Behind a washing drone's payload tray a bottle of concentrate hangs on two of these, one on each side, flat in an upright plane across the aircraft. Measured out from the centre and down from the tray's underside, an angle bracket offers two M3 holes 69 mm out, 19 and 49 down, and the bottle's ear two M6 holes 103 mm out, 127.5 and 176.5 down; a brace meets the upper M6 bolt from the front. Each carries 22 N in a 2 g landing, with the bottle's weight centred 54 mm behind it, and 600 a year are splashed with bleach.

All four holes lie in one plane, so a flat sheet does the job, laser-cut from 2.5 mm 6061-T6 with no bends. The same piece turned over serves the other side.

The bottle's weight sits behind the sheet and bends it with 22 x 54 = 1.2 N m. The weakest place is beside the window in the middle, where two strips of 10 mm remain. Even if the brace took nothing, they would see 1,200 / (20 x 2.5² / 6), about 58 MPa.

The outline steps out from the bracket to the bottle's bolts. Its foot is 20 mm wide and rounded, which leaves 10 mm from each M6 hole's centre to the edge. The window follows the sloping sides and takes out metal between the strips. The top ends 6 mm short of the tray. Anodising alone doesn't protect the sheet: its film lasts only between about pH 4 and 9, and bleach, at pH 11 to 13, dissolves it and then pits the aluminium. Before it is made, the finish must change to a powder coat of 60 to 80 µm all over, edges and holes included, which still lets the screws through; splashes are rinsed off with fresh water after each job.

The model, in CadQuery:

```python
"""Hanger of the right side. x runs out from the aircraft's centre and y up from the ground; the tray's underside is at y = 390.5 (Z_UNDER)."""

import cadquery as cq

PLATE = 2.5
Z_BELLY = 476
STANDOFF_LENGTH = 83
HANGER_Y = 103
Z_TRAY = Z_BELLY - STANDOFF_LENGTH
Z_UNDER = Z_TRAY - PLATE
BOTTLE_BOLTS = (214, 263)
ANGLE_Y = 69
ANGLE_DROP = 58
ANGLE_SCREWS = (-19, -49)
HANGER_WINDOW = [(70, 328, 3), (86, 333, 3), (102, 273, 6), (85, 273, 6)]
CLEAR = {3: 3.4, 4: 4.5, 5: 5.5, 6: 6.6}


def prism(points):
    """A plate through corners (u, v, radius)."""
    body = cq.Workplane("XY").polyline([p[:2] for p in points]).close().extrude(PLATE)
    for u, v, radius in points:
        body = body.edges(cq.selectors.NearestToPointSelector((u, v, PLATE / 2))).fillet(radius)
    return body


def holes(d, centres):
    return cq.Workplane("XY").pushPoints(centres).circle(d / 2).extrude(PLATE)


HANGER_HOLES = {CLEAR[3]: [(ANGLE_Y, Z_UNDER + z) for z in ANGLE_SCREWS], CLEAR[6]: [(HANGER_Y, z) for z in BOTTLE_BOLTS]}

low, high = BOTTLE_BOLTS
part = prism([(HANGER_Y - 10, low - 10, 9.5), (HANGER_Y + 10, low - 10, 9.5), (HANGER_Y + 10, high + 8, 20), (ANGLE_Y + 12, Z_UNDER - 6, 4), (ANGLE_Y - 10, Z_UNDER - 6, 4),
              (ANGLE_Y - 10, Z_UNDER - ANGLE_DROP, 20)])
part = part.cut(prism(HANGER_WINDOW))
for d, centres in HANGER_HOLES.items():
    part = part.cut(holes(d, centres))

result = part
```
